Please design the cover that closes the far side of a robot's shoulder against coolant and knocks. It carries no load. Origin: the arm's pivot axis, x forward, z up; depths are from the middle plane.

- The shoulder's flat face is at 88 mm. Its edge has a radius of 79 about the pivot and runs down to a round skirt, radius 118 about a vertical line at x −30. On the way it follows hollows of radius 50 about (104, −97) and 70 about (−165, −60), and from z −137 up the skirt swells, through radius 128 at z −90 to 165 at z −15. At z −156 the shoulder steps out in a ledge under the cover. The cover ends at z −155.
- M4 threads: at radius 74, at −16°, 31°, 80° and 131°; and at (−75, −6), (−90, −82), (48, −87), (40, −148) and (−100, −148).
- Twelve M5 heads on a 125 mm circle about the pivot, every 30° from 15°, stand 5 mm proud of the face.
- A D-shaped rubber plug, 11 × 11 and 6 thick, sits in the lower edge at x −30.
- On the opposite side a motor reaches 124 mm, and the shoulder should look even from the front. Stay within 150 mm.

500 a year.

A deep, curved shell at 500 a year is a sand casting. I use A356 with a 4 mm wall, faced, drilled and notched on the mill, then painted. The joint face is laid on liquid sealant, because bare metal faces would let coolant through.

The screw heads behind it need only 5 mm. The depth comes from the look: the other side has to clear a motor at 124 mm, and with a wall and some air that makes 131 mm, so this side also ends at 131. From 106 mm outward the sides slope in by about 27 mm, with 14 mm rounds, so that a knock glances off.

The seven upper screws bear 10 mm above the joint, on bosses inside the shell. Their heads lie in 8 mm notches that open outward, so a straight key reaches them and water can run off. The two skirt screws bear only 3.5 mm up, because the skirt curves away there. The lower edge has the notch for the rubber plug.

A sand casting holds about ±0.8 mm, which is too coarse in two places. As cast, the boss at −16° would pass the M5 head beside it by only 0.4 mm, so a pocket 12 mm wide and 6 mm deep is milled from the joint face round that head's place. It leaves 1.75 mm beside the head and 1 mm over it. The lower edge, left as cast, would come within 0.3 mm of the shoulder's ledge by its draft, so it is cast about 2 mm too low and milled to z −155, 1 mm over the ledge. The wall above that edge is 3.4 mm at the joint.

The part in FreeCAD (millimetres):

```python
"""Far shoulder cover.

The origin lies on the floor, under the middle of the round skirt: the brief's pivot axis is at x = 30, z = 380 here.
The middle plane is y = 0, and the cover lies on the +y side."""

import math

import FreeCAD as App
import Part
from FreeCAD import Vector

J2_X, J2_Z = 30, 380
DRAFT = math.tan(math.radians(1.2))  # the cast sides taper from the middle plane, y = 0
CLEAR = {4: 4.5}


def polar(r, angle, at=(0, 0)):
    t = math.radians(angle)
    return at[0] + r * math.cos(t), at[1] + r * math.sin(t)


def rect(x0, x1, y0, y1, r):
    """The outline of a rectangle with round corners."""
    return [(x1 - r, y0 + r, r), (x1 - r, y1 - r, r), (x0 + r, y1 - r, r), (x0 + r, y0 + r, r)]


DRUM_R = 118
SKIRT_Z, SKIRT_TOP, COVER_FOOT = 214, 243, 224
EAR_R = 79
EAR_OUT = 88
EAR_RIM_Y = 106
EAR_COVER_Y = 131
EAR_BEVEL = 27
SHOULDER_SIDE = [(190, 196, 36), (134, 283, -50), (J2_X, J2_Z, EAR_R), (-135, 320, -70), (-190, 212, 36)]
SHOULDER_FLARE = [(DRUM_R, SKIRT_TOP), (128, 290), (165, 365)]  # radius and height: the skirt swells out to the covers
EAR_ROUND = 14
FLARE_ROUND = 10
EAR_SCREWS = [(*polar(74, a, (J2_X, J2_Z)), a) for a in (-16, 31, 80, 131)] + [(-45, 374, 171), (-60, 298, 165), (78, 293, -10)]  # and the way its notch opens
SKIRT_SCREWS = [(70, 232), (-70, 232)]
EAR_SCREW_SEAT, SKIRT_SCREW_SEAT, COVER_WALL, COVER_BOSS, NOTCH_W = 98, 91.5, 4, 6.8, 8
SKIRT_PLUG = (11, 11)
PLUG_T = 6
COVER_EDGE = COVER_FOOT + 1  # the lower edge is milled, 1 mm over the shoulder's ledge
HEAD_SPOT, HEAD_ROOM = polar(62.5, -15, (J2_X, J2_Z)), (12, 6)  # the M5 head beside the boss at -16 degrees, and the width and depth of its pocket


def contour(circles, y, grow=0):
    """The wire round an outline of (x, z, radius) at y, larger by grow all round."""
    wheels = [(Vector(x, y, z), r + grow) for x, z, r in circles]
    pairs = list(zip(wheels, wheels[1:] + wheels[:1]))
    normals = [math.atan2(b.z - a.z, b.x - a.x) - math.acos((ra - rb) / (b - a).Length) for (a, ra), (b, rb) in pairs]

    def on(centre, r, t):
        return centre + Vector(r * math.cos(t), 0, r * math.sin(t))

    edges = []
    for ((a, ra), (b, rb)), start, end in zip(pairs, normals[-1:] + normals, normals):
        sweep = (end - start) % math.tau if ra > 0 else -((start - end) % math.tau)
        edges.append(Part.Arc(on(a, ra, start), on(a, ra, start + sweep / 2), on(a, ra, end)).toShape())
        edges.append(Part.LineSegment(on(a, ra, end), on(b, rb, end)).toShape())
    return Part.Wire(edges)


def prism(circles, start, end):
    return Part.Face(contour(circles, start)).extrude(Vector(0, end - start, 0))


def slab(circles, levels, rounds=()):
    """An outline lofted along y through levels (place, growth), with the edges at some places rounded (place, radius)."""
    body = Part.makeLoft([contour(circles, at, grow) for at, grow in levels], True, True)
    for at, radius in rounds:
        body = body.makeFillet(radius, [e for e in body.Edges if all(abs(v.Y - at) < 1e-4 for v in e.Vertexes)])
    return body


def shoulder_skin(wall=0):
    """Shoulder and covers as one body; with a wall, the room inside the covers."""
    bevel = wall * 0.42
    levels = [(EAR_COVER_Y - wall, -EAR_BEVEL - bevel), (EAR_RIM_Y - bevel, -0.5 - wall)]
    body = slab(
        SHOULDER_SIDE,
        [*((-y, g) for y, g in levels), (0, EAR_RIM_Y * DRAFT - 0.5 - wall), *levels[::-1]],
        [(s * y, EAR_ROUND - wall) for y, _ in levels for s in (1, -1)],
    )
    flare = [Vector(r - wall * 1.05, 0, z) for r, z in SHOULDER_FLARE]
    lines = Part.makePolygon([
        flare[2],
        Vector(flare[2].x, 0, 470),
        Vector(0, 0, 470),
        Vector(0, 0, SKIRT_Z - 8),
        Vector(flare[0].x, 0, SKIRT_Z - 8),
        flare[0],
    ])
    section = Part.Face(Part.Wire(lines.Edges + [Part.Arc(*flare).toShape()]))
    skin = body.common(section.revolve(Vector(0, 0, 0), Vector(0, 0, 1), 360))
    swell = max((f for f in skin.Faces if isinstance(f.Surface, (Part.Toroid, Part.SurfaceOfRevolution))), key=lambda f: f.Area)
    return skin.makeFillet(FLARE_ROUND - wall, [e for e in swell.Edges if not isinstance(e.Curve, Part.Circle)])


def plug_outline(x, z, size):
    """A D that stands on z."""
    w, h = size
    return [(x + w / 2 - 1, z - 5, 1), (x, z + h - w / 2 + 1, w / 2 - 1), (x - w / 2 + 1, z - 5, 1)]


def shoulder_cover_outside():
    """The skin beyond the joint face and over the lower edge."""
    return shoulder_skin().common(Part.makeBox(360, 60, 275, Vector(-180, EAR_OUT, COVER_EDGE)))


def shoulder_cover_room():
    low = EAR_OUT - 3
    room = shoulder_skin(COVER_WALL)
    room = room.common(slab(rect(-180, 180, COVER_FOOT + 0.5 + COVER_WALL, 500, 3), [(low, 0.2), (140, -1.1)]))
    for x, z, a in [*EAR_SCREWS, *((x, z, -90 + math.copysign(50, x)) for x, z in SKIRT_SCREWS)]:  # screw bosses
        room = room.cut(slab([(x, z, COVER_BOSS), (*polar(14, a, (x, z)), COVER_BOSS + 3)], [(80, -0.2), (130, 0.9)]))
    # wall round the plug notch
    return room.cut(Part.makeCone(9.5 + 1.1, 9.5, 50, Vector(0, 130, COVER_FOOT + 5), Vector(0, -1, 0)))


def drill(x, z, d, floor):
    """A hole from the joint face to its floor."""
    return Part.makeCylinder(d / 2, floor - EAR_OUT + 1, Vector(x, floor, z), Vector(0, -1, 0))


def notch(x, z, a, seat, depth):
    """A round-ended slot from a screw outward, for its head."""
    r = NOTCH_W / 2
    return prism([(x, z, r), (*polar(1.5 * NOTCH_W, a, (x, z)), r)], seat, seat + depth)


def shoulder_cover_cuts():
    plug_y = DRUM_R - PLUG_T - 0.5
    return [
        # room for the M5 head
        drill(*HEAD_SPOT, HEAD_ROOM[0], EAR_OUT + HEAD_ROOM[1]),
        # rim screws
        *(drill(x, z, CLEAR[4], EAR_SCREW_SEAT + 1) for x, z, _ in EAR_SCREWS),
        # skirt screws
        *(drill(x, z, CLEAR[4], SKIRT_SCREW_SEAT + 1) for x, z in SKIRT_SCREWS),
        # rim screws' heads
        *(notch(x, z, a, EAR_SCREW_SEAT, 22) for x, z, a in EAR_SCREWS),
        # skirt screws' heads
        *(notch(x, z, -90, SKIRT_SCREW_SEAT, 10) for x, z in SKIRT_SCREWS),
        # plug notch
        prism(plug_outline(0, COVER_EDGE, SKIRT_PLUG), plug_y, plug_y + PLUG_T + 2),
    ]


result = shoulder_cover_outside().cut(shoulder_cover_room())
for tool in shoulder_cover_cuts():
    result = result.cut(tool)

Part.show(result)
```
